Close the top of a drone's battery case for good, so that an owner can't reach the cell; 100,000 a year. The ABS tray is 33.6 mm wide and 79.5 mm long with 0.9 mm walls, and its nose corners taper in by 1 mm over the last 3.5 mm. Measured from the nose and down from the tray's rim: two ports in the nose wall are open up to the rim, one 8.4 mm wide, 6 mm left, to be closed down to 2.0 mm, the other 8.6 mm wide, 6.6 mm right, down to 3.5 mm. A charging board lies with its top at 6.8 mm, on 1.5 mm pegs that stand 1.2 mm above it, 13.2 mm each side and 7.5 mm back; it must be held down and its warmth let out. The cell, 30 mm wide and centred, starts 1.5 mm from the tray's back end. The cell's top is at 1.2 mm, and that space is for swelling, though a film thermistor 0.5 mm thick lies on the cell. The bay's ceiling is 1.3 mm above the rim.

A flat ABS lid, 0.9 mm thick, stays 0.4 mm under the bay's ceiling and leaves the cell its 1.2 mm to swell, or 0.7 mm over the thermistor. Being of the same plastic as the tray, it can be welded on by ultrasound, which keeps owners out without screws. The weld needs a ridge that melts, as two flat faces would bond poorly. The tray's rim is flat, so the lid carries the ridge, 0.3 mm high and 0.4 mm wide at its foot, over the middle of the 0.9 mm rim and all round but for the ports. It is drawn as moulded; the weld melts it down until the lid lies on the rim. Four short ribs inside the side walls, with 0.08 mm of play, centre it for the weld. The rear two reach down to the height of the cell's top, so they are 0.7 mm thick where the front two are 1.3 mm. At 1.3 mm their tips would stand 0.3 mm over the cell's long edges, where a swelling cell could press on them; at 0.7 mm they stand 0.3 mm outside those edges.

The ports are open at the rim, so the tray needs no slides in its mould. The lid completes them: two tongues, 1 mm thick, hang down to the heights asked for and form the tops of the ports.

Two 3.5 mm posts reach down to the charging board and hold it on its pegs, whose tips enter 1.6 mm bores. The board so needs no screws. Three slots of 1.4 x 7 mm over it let its warmth out. All features stand along one direction, so a plain two-part injection mould makes the lid.

The part in build123d (millimetres):

```python
"""Battery lid, the way up it is used: the nose points to +y and ends at y = 32, right is +x, and the tray's rim lies at z = 20.7."""

import math
from functools import cache
from build123d import *

WALL, DRAFT, RIB_DRAFT = 1.0, 1.0, 0.6
PACK_W, PACK_Y, PACK_Z, PACK_WALL, LID_T = 33.6, (-47.5, 32.0), (9.1, 21.6), 0.9, 0.9
CHARGER_Y = (15.7, 30.7)
CHARGER_Z = 13.1
CHARGER_T = 0.8
CHARGER_PEGS = [(-13.2, 24.5), (13.2, 24.5)]
USB_X = 6.6
CONTACT_X = -6.0
BLADE_Z = 16.7


def across_x(half):
    """A whole plan from its right half."""
    whole = [*half, *[(-c[0], *c[1:]) for c in half[::-1] if c[0]]]
    return [c for k, c in enumerate(whole) if c[0] or len(c) > 2 or c[1] != whole[k - 1][1]]


def outline(corners, inset=0.0):
    """A sketch through corners (x, y, radius if rounded), drawn in by inset."""
    if sum(a[0] * b[1] - a[1] * b[0] for a, b in zip(corners, corners[1:] + corners[:1])) < 0:
        corners = corners[::-1]
    points, moved = [Vector(c[:2]) for c in corners], []
    for k, corner in enumerate(corners):
        before, after = (points[k] - points[k - 1]).normalized(), (points[(k + 1) % len(points)] - points[k]).normalized()
        inward = Vector(0, 0, 1).cross(before + after) / (1 + before.dot(after))
        radius = corner[2] - inset * math.copysign(1, before.cross(after).Z) if len(corner) > 2 and corner[2] else 0
        moved.append((points[k] + inward * inset, radius))
    edges, ends = [], []
    for k, (corner, radius) in enumerate(moved):
        back, on = (moved[k - 1][0] - corner).normalized(), (moved[(k + 1) % len(moved)][0] - corner).normalized()
        half = math.radians(back.get_angle(on)) / 2
        reach = radius / math.tan(half) if radius > 0.15 else 0
        ends.append((corner + back * reach, corner + on * reach))
        if reach:
            edges.append(Edge.make_three_point_arc(ends[-1][0], corner + (back + on).normalized() * radius * (1 / math.sin(half) - 1), ends[-1][1]))
    edges += [Edge.make_line(ends[k - 1][1], ends[k][0]) for k in range(len(ends))]
    face = Face(Wire(edges))
    return face if face.normal_at().Z > 0 else -face


def rect(x0, x1, y0, y1, radius=0.0):
    return outline([(x0, y0, radius), (x1, y0, radius), (x1, y1, radius), (x0, y1, radius)])


def disc(d, at=(0, 0)):
    return Pos(at) * Face(Wire.make_circle(d / 2))


def both(sketch, plane=Plane.YZ):
    return [sketch, sketch.mirror(plane)]


def prisms(sketches, z0, z1, angle=DRAFT, level=None):
    """Extrusions from z0 to z1 that narrow that way by the draft angle, and have the sketch's size at level."""
    solids = []
    for sketch in sketches if isinstance(sketches, list) else [sketches]:
        for face in sketch.faces():
            solid = Solid.extrude(Pos(0, 0, z0) * face, (0, 0, z1 - z0))
            if angle:
                sides = [f for f in solid.faces() if abs(f.normal_at().Z) < 0.5]
                solid = solid.draft(sides, Plane((0, 0, z0 if level is None else level), z_dir=(0, 0, z1 - z0)), angle)
            solids.append(solid)
    return solids


def pad(sketches, z0, z1, angle=DRAFT, level=None):
    add(prisms(sketches, z0, z1, angle, level))


def pocket(sketches, z0, z1, angle=DRAFT, level=None):
    add(prisms(sketches, z0, z1, angle, level), mode=Mode.SUBTRACT)


def pins(points, d, z0, z1, angle=0.0, level=None):
    return prisms([disc(d, p) for p in points], z0, z1, angle, level)


def posts(points, d, z0, z1, angle=RIB_DRAFT, level=None):
    add(pins(points, d, z0, z1, angle, level))


def holes(points, d, z0, z1, angle=0.0, level=None):
    add(pins(points, d, z0, z1, angle, level), mode=Mode.SUBTRACT)


def tray(sketch, rim, floor, angle, edge):
    """A drafted body whose edges at the floor are rounded."""
    with BuildPart() as body:
        pad(sketch, rim, floor, angle)
        fillet(body.edges().group_by(Axis.Z)[0 if floor < rim else -1], edge)
    return body.part


LID_Z = PACK_Z[1] - LID_T
CHARGER_TOP = CHARGER_Z + CHARGER_T
PACK_PORTS = [(CONTACT_X, 8.4, BLADE_Z - 2, BLADE_Z + 2), (USB_X, 8.6, CHARGER_TOP - 0.4, CHARGER_TOP + 3.3)]  # x, width, sill, lintel; micro-USB B


def pack_plan(inset=0.0):
    """The nose's corners are tapered to lead it into the bay."""
    return outline(across_x([(PACK_W / 2, PACK_Y[0], 1.2), (PACK_W / 2, PACK_Y[1] - 3.5, 6), (PACK_W / 2 - 1, PACK_Y[1], 1.3)]), inset)


def charger_vents():
    return [rect(x - 0.7, x + 0.7, CHARGER_Y[0] + 1.5, CHARGER_Y[0] + 8.5, 0.65) for x in (-2.6, 0, 2.6)]


@cache
def make_battery_lid():
    with BuildPart() as lid:
        add(tray(pack_plan(), LID_Z, PACK_Z[1], DRAFT, 0.4))
        # A ridge over the middle of the tray's rim, which melts in the weld; at the ports the tongues take it in
        add(prisms(pack_plan(0.25), LID_Z, LID_Z - 0.3, 30)[0] - prisms(pack_plan(0.65), LID_Z - 0.3, LID_Z, 30, level=LID_Z))
        # Ribs that centre the lid; the rear two are thinner, to stay clear of the cell
        inner = PACK_W / 2 - PACK_WALL - 0.08
        pad(both(rect(inner - 1.3, inner, CHARGER_Y[0], CHARGER_Y[0] + 5)), LID_Z, LID_Z - 1.2, 10)
        pad(both(rect(inner - 0.7, inner, PACK_Y[0] + PACK_WALL + 0.08, PACK_Y[0] + 6)), LID_Z, LID_Z - 1.2, 10)
        for x, w, _, lintel in PACK_PORTS:
            pad(rect(x - w / 2 + 0.05, x + w / 2 - 0.05, PACK_Y[1] - 0.1 - WALL, PACK_Y[1] - 0.1), LID_Z, lintel, RIB_DRAFT)
        pocket(charger_vents(), LID_Z, PACK_Z[1], 0)
        posts(CHARGER_PEGS, 3.5, LID_Z, CHARGER_TOP, level=CHARGER_TOP)
        holes(CHARGER_PEGS, 1.6, CHARGER_TOP, CHARGER_TOP + 4.5, RIB_DRAFT)
    return lid.part


result = make_battery_lid()
```
